We need 40,000 a year of the plate that closes the left or right of a toy robot's box-shaped head; one shape must serve both sides. Measure from the middle of the underside of the head's floor, Y to the back and Z up. Floor and roof are 2.5 mm plates that fill Z = 0 to 2.5 and 22.5 to 25 mm. Each ends in a tab 8 mm wide and 2.2 mm long, centred on Y = 0, that takes a screw with a 5.2 mm flange. The face, also 2.5 mm thick, fills Y = -14 to -11.5 mm and has a like tab without a screw, centred on Z = 12.5 mm. A child's hand may press on the head with 20 N, half on each side. The back of the head may stay open.

One flat shape serves left and right, because a plate without a countersink or step can be turned over. It is laser-cut from 2.5 mm plywood, just thicker than the tabs are long, so the screws' flanges clamp the plate and not the tab ends.

Three slots of 8.15 x 2.65 mm take the tabs with 0.15 mm of play. The outline stands 2 mm beyond floor, roof and face. The flange needs this: it reaches 1.35 mm beyond the floor's underside. The rim also leaves 1.9 mm of wood outside each slot.

The plate is 39 mm long and 29 mm high, with a sloping back and corners rounded to 2 mm. Under the hand, 10 N bears on a tab 8 mm wide and 2.2 mm long, less the room for its screw, which is under 1 MPa.

The model, in build123d:

```python
"""Head side, drawn flat from the brief's datum: X here is the brief's Y, to the back, and Y here is its Z, up."""

from build123d import *

T = 2.5
PLAY = 0.15
NARROW_TAB = 8
CORNER = 2
HEAD_H = 25
HEAD_PLATE_D = 23
HEAD_RIM, CROWN_Y, NAPE_Y, NAPE_H = 2, 10, 23, 7.5


def slot(length, play=PLAY):
    """The opening for a tab, lying along X."""
    with BuildSketch() as sketch:
        Rectangle(length + play, T + PLAY)
    return sketch.sketch


face_y = -HEAD_PLATE_D / 2 - T / 2
front, low, high = face_y - T / 2 - HEAD_RIM, -HEAD_RIM, HEAD_H + HEAD_RIM
with BuildPart() as side:
    with BuildSketch() as outline:
        Polygon((front, low), (NAPE_Y, low), (NAPE_Y, NAPE_H), (CROWN_Y, high), (front, high), align=None)
        fillet(outline.vertices(), CORNER)
        with Locations((0, T / 2), (0, HEAD_H - T / 2)):
            add(slot(NARROW_TAB), mode=Mode.SUBTRACT)
        with Locations((face_y, HEAD_H / 2)):
            add(slot(NARROW_TAB), rotation=90, mode=Mode.SUBTRACT)
    extrude(amount=T)

result = side.part
```
